A robot leans an open carton, 255 mm square, at 45° into this part, rights it and slides it along at 550 mm/s, which folds the front and rear bottom flaps up and keeps them shut. It is held by two M6 screws, 100 mm apart, on the front face of a 40 mm wide upright post, the lower one 110 above the guide's underside; from the post's face the guide must reach 550 mm forward, with its underside 5 mm above the level of a deck at the far end, whose two strips leave 88 mm free between them for the guide. The side flaps close beneath it, so it has to be thin and can have no support on the way; somebody may lean on its tip with 150 N, and 30 are made a year.

With no support on the way, this is a cantilever, and the lean at its tip sets the section. 150 N × 550 = 82.5 N m; a 60 × 8 flat bar has 60 × 8² / 6 = 640 mm³, so the stress is 129 MPa. At the lower screw's countersink about 47 mm of width is left, which gives at most 166 MPa, and S355 leaves a factor of 2.1. A 5 mm bar would see 330 MPa even in its full width, close to yield.

One bar makes both mounting leg and guide, with no weld for a flap to catch on. The bend has an 80 mm inside radius, so a leaning carton's flaps slide round it instead of jamming in a corner. The upright leg is 230 high, which takes both screws above the bend.

Flat bar with rounded edges is used, R1, because card runs over them at speed. Cutting the bar to length leaves the end at the tip sharp, where card slides off and a hand may lean, so its edges are rounded to R1 all round as well. The screw holes are countersunk on the carton's side, so the heads lie flush. Zinc plating keeps the surface smooth and free of rust.

Its own weight lowers the tip by about 1 mm, to be set out at the post. A lean of 150 N lowers it by some 20 mm, down between the deck's strips, and it springs back.

The model, in CadQuery:

```python
"""Folding rail."""

import cadquery as cq

TUBE = 40
CROSS_Y = (-840, 145, 585)
DECK_Z = 600
RAIL_W, RAIL_T, RAIL_R, RAIL_TOP, RAIL_END, RAIL_BOLTS = 60, 8, 80, 835, -270, (715, 815)
RAIL_EDGE_R = 1  # of the round-edged flat bar, and round its cut end at the tip
RAIL_Z = DECK_Z + 5  # its underside: the side flaps close between rail and deck
SUNK_HEAD = 2.24  # ISO 10642, times the thread

RAIL_Y = CROSS_Y[0] + TUBE / 2
RAIL_HOLES = [(z - RAIL_Z, 0) for z in RAIL_BOLTS]

high, long = RAIL_TOP - RAIL_Z, RAIL_END - RAIL_Y
bend = RAIL_R + RAIL_T
part = (
    cq.Workplane("YZ")
    .moveTo(0, high)
    .lineTo(0, bend)
    .tangentArcPoint((bend, 0), relative=False)
    .lineTo(long, 0)
    .lineTo(long, RAIL_T)
    .lineTo(bend, RAIL_T)
    .tangentArcPoint((RAIL_T, bend), relative=False)
    .lineTo(RAIL_T, high)
    .close()
    .extrude(RAIL_W / 2, both=True)
)
part = part.faces("<X or >X or >Y").edges("not >Z").fillet(RAIL_EDGE_R)

result = (
    part.copyWorkplane(cq.Workplane("ZX", origin=(0, RAIL_T, 0)))
    .pushPoints(RAIL_HOLES)
    .cskHole(6.6, SUNK_HEAD * 6, 90)
)
```
